We need 1,000 housings a year for the last joint of a robot wrist, which turns the tool. With z = 0 at the wrist's front face and counting toward the tool, that face is 70 × 76 mm and has four M4 threads at ±27 × ±31 mm; the wrist swings in a fork 78 mm wide, across the 70 mm side. A strain wave gear's ring, 50 mm across, stands 3 mm out of the wrist and takes eight M3 screws on a 44 mm circle. Its cup, 35.4 mm across, reaches z = 21.5, where a 36 mm shaft collar follows up to a roller bearing, 30 × 55 × 10, at z = 24 to 34. A separate ring, held by six M3 on a 62.5 mm circle, must clamp the bearing's outer ring. The tool flange starts at z = 39. Peak torque is 23 N m and the tilting moment 30 N m; the gear's grease needs an outlet.

The gear ring and the bearing need a common axis, so this is a turned piece in 6061-T6, with only its flange milled to shape. The flange is 72 × 76 mm and 9 mm thick, which leaves 3 mm on each side in the fork.

A recess 50 mm across and 3 deep fits over the gear's ring, so the ring centres the housing on the wrist. The cup turns in a 38 mm bore with 1.3 mm of air round it. The bore opens to 48 mm ahead of the bearing, to clear its turning inner ring.

The nose ends at z = 32.5, so the bearing stands out by 1.5 mm and the clamping ring grips it before it can touch the housing. At 70 mm outside, the nose keeps about 2 mm of metal on both sides of the M3 threads. An M6 plug at z = 16 closes the grease outlet.

CAD program (CadQuery, mm):

```python
"""Twist housing. The wrist's front face lies at z = 45, and z counts toward the tool."""

import math
import cadquery as cq

FLANGE_X = 95
PITCH = {3: 0.5, 6: 1}
CLEAR = {4: 4.5}
LEAD = 0.5
SPLINE_PCD, SPLINE_SCREWS = 44, 8

WRIST_FACE = 45
TWIST_SPLINE_X = 48
TWIST_BEARING_X = 69
TWIST_FLANGE = (72, 76, 9)
TWIST_NOSE_X = 77.5
FLANGE_TOP = WRIST_FACE + TWIST_FLANGE[2]
TWIST_HOUSING = [
    (25, WRIST_FACE + LEAD), (25 + LEAD, WRIST_FACE),
    (47 - LEAD, WRIST_FACE), (47, WRIST_FACE + LEAD),
    (47, FLANGE_TOP - LEAD), (47 - LEAD, FLANGE_TOP),
    (35, FLANGE_TOP),
    (35, TWIST_NOSE_X - LEAD), (35 - LEAD, TWIST_NOSE_X),
    (27.5 + LEAD, TWIST_NOSE_X), (27.5, TWIST_NOSE_X - LEAD),
    (27.5, TWIST_BEARING_X), (24, TWIST_BEARING_X),
    (24, 66), (19, 66),
    (19, TWIST_SPLINE_X), (25, TWIST_SPLINE_X),
]


def drill_size(d):
    return round(d - PITCH[d] + 0.01, 1)


def drill(d, depth, tapped=False):
    """A drill's shape below the origin, with its point; a tapped hole's core runs on past the thread."""
    r = core = d / 2
    deep = depth
    points = [(0, 1), (r, 1), (r, -depth)]
    if tapped:
        core = drill_size(d) / 2
        deep = depth + 3 * PITCH[d]
        points += [(core, -depth), (core, -deep)]
    points.append((0, -deep - core * math.tan(math.radians(20))))
    return cq.Workplane("XZ").polyline(points).close().revolve(360, (0, 0, 0), (0, 1, 0)).val()


spline_tap = drill(3, 7, tapped=True)
retainer_tap = drill(3, 7.5, tapped=True)
# A tapped mouth for a nipple or plug, and the drilled way behind it.
vent_mouth = drill(6, 8, tapped=True)
vent_way = drill(drill_size(6), 17)
# A drilled witness mark; the two on either side of a joint stand in line at its zero.
mark = drill(2, 0.5)

spline_face = cq.Workplane(cq.Plane((0, 0, TWIST_SPLINE_X), (1, 0, 0), (0, 0, -1)))
vent_face = cq.Workplane("YZ", origin=(35, 0, 61))

housing = (
    cq.Workplane("XZ")
    .polyline(TWIST_HOUSING)
    .close()
    .revolve(360, (0, 0, 0), (0, 1, 0))
    .intersect(cq.Workplane("XY").box(*TWIST_FLANGE[:2], FLANGE_X, centered=(True, True, False)))
)

housing = (
    housing.copyWorkplane(cq.Workplane("XY", origin=(0, 0, FLANGE_TOP)))
    .rect(2 * 27, 2 * 31, forConstruction=True)
    .vertices()
    .hole(CLEAR[4])
)

housing = (
    housing.copyWorkplane(spline_face)
    .polarArray(SPLINE_PCD / 2, 180 / SPLINE_SCREWS, 360, SPLINE_SCREWS)
    .cutEach(lambda loc: spline_tap.moved(loc), True)
)

housing = (
    housing.copyWorkplane(cq.Workplane("XY", origin=(0, 0, TWIST_NOSE_X)))
    .polarArray(62.5 / 2, 0, 360, 6)
    .cutEach(lambda loc: retainer_tap.moved(loc), True)
)

housing = (
    housing.copyWorkplane(vent_face)
    .pushPoints([(0, 0)])
    .cutEach(lambda loc: vent_mouth.moved(loc), True)
)
housing = (
    housing.copyWorkplane(vent_face)
    .pushPoints([(0, 0)])
    .cutEach(lambda loc: vent_way.moved(loc), True)
)

housing = (
    housing.copyWorkplane(cq.Workplane("YZ", origin=(35, 0, TWIST_NOSE_X - 2)))
    .pushPoints([(0, 0)])
    .cutEach(lambda loc: mark.moved(loc), True)
)

result = housing
```
